Design the block that carries one end of a robot's wheel axle under its tray. One stands on each side of each wheel, four in all, so 800 a year.

Datum is the axle's centre. The tray's underside is 14.5 mm above it. The tray has M4 nuts 24 mm ahead and behind, and reamed 3.05 mm holes 14 mm ahead and behind; these must set the two blocks of an axle in line. All four lie 6 mm from the bearing's wheel-side face, on the side away from the wheel. The bearing is a 608 (8 × 22 × 7 mm), already pressed on the axle, whose end stands 1 mm beyond it. The block must slide over it by hand and leave the axle about 0.2 mm of end play in total.

The load is up to 150 N, upward. From the bearing's wheel-side face outward there are 17 mm to a cover. Hang no more than 20 mm below the axle. Dry indoor floors.

Alignment decides this part, so it is milled from 6061, with outline and bearing seat cut in one set-up. The seat is 22.01 mm, a sliding fit for the bearing's outer ring. It is 7.1 mm deep, so each of the two blocks gives 0.1 mm of end play. Behind it an 18 mm bore leaves a 2 mm shoulder for the outer ring and lets the axle's end pass.

Screws have clearance and can't locate, so two 3 mm dowels are pressed into holes 7 mm deep and slide into the tray's reamed ones. Two M4 screws pass up through the ears.

The block is 12 mm thick and 60 mm long. Its underside is an arc of 14.5 mm radius, which leaves 3.5 mm of wall under the bearing. The 5.5 mm blends into the ears end short of the screw heads' seats. The 150 N pushes the block against the tray, so the screws hardly feel it.

The part in CadQuery (millimetres):

```python
"""Bearing block. Holds a 608 bearing; it hangs under the tray on two screws from below, and two dowels set it in line with the others.

It is drawn lying down: the axle runs along z through the origin, the tray is toward +y, and the wheel-side face is at z = 0 with the wheel toward +z.
"""

import cadquery as cq

CLEAR = {2: 2.4, 3: 3.4, 4: 4.5, 5: 5.5, 6: 6.6, 8: 9}  # clearance holes
TRAY_Z = 56
WHEEL_D = 83
AXLE_Z = WHEEL_D / 2
BEARING_SEAT, SEAT_DEPTH = 22.01, 7.1  # H7: the blocks slide on by hand and leave the axle 0.2 of end play
BLOCK_L, BLOCK_T, BLOCK_RISE, BLOCK_BLEND, BLOCK_SHOULDER = 60, 12, TRAY_Z - AXLE_Z, 5.5, 18
BLOCK_SCREW, BLOCK_DOWEL = 24, 14
DOWEL_D = 3
DOWEL_HOLE = 7
LEAD_IN = 0.5

block = (
    cq.Workplane("XY")
    .moveTo(-BLOCK_RISE, 0)
    .lineTo(-BLOCK_L / 2, 0)
    .lineTo(-BLOCK_L / 2, BLOCK_RISE)
    .lineTo(BLOCK_L / 2, BLOCK_RISE)
    .lineTo(BLOCK_L / 2, 0)
    .lineTo(BLOCK_RISE, 0)
    .threePointArc((0, -BLOCK_RISE), (-BLOCK_RISE, 0))
    .close()
    .extrude(-BLOCK_T)
    .edges("|Z")
    .filter(lambda e: abs(e.Center().x) < BLOCK_SCREW)
    .fillet(BLOCK_BLEND)
)

# bearing seat, with its shoulder and lead-in
block = (
    block.faces(">Z")
    .workplane(origin=(0, 0, 0))
    .cboreHole(BLOCK_SHOULDER, BEARING_SEAT, SEAT_DEPTH)
    .faces(">Z")
    .edges("%CIRCLE")
    .filter(lambda e: abs(e.radius() - BEARING_SEAT / 2) < 0.01)
    .chamfer(LEAD_IN)
)

# screws and dowels, from the tray side
block = (
    block.faces(">Y")
    .workplane(origin=(0, BLOCK_RISE, -BLOCK_T / 2))
    .pushPoints([(-BLOCK_SCREW, 0), (BLOCK_SCREW, 0)])
    .hole(CLEAR[4], BLOCK_RISE)
    .faces(">Y")
    .workplane(origin=(0, BLOCK_RISE, -BLOCK_T / 2))
    .pushPoints([(-BLOCK_DOWEL, 0), (BLOCK_DOWEL, 0)])
    .hole(DOWEL_D, DOWEL_HOLE)
)

result = block
```
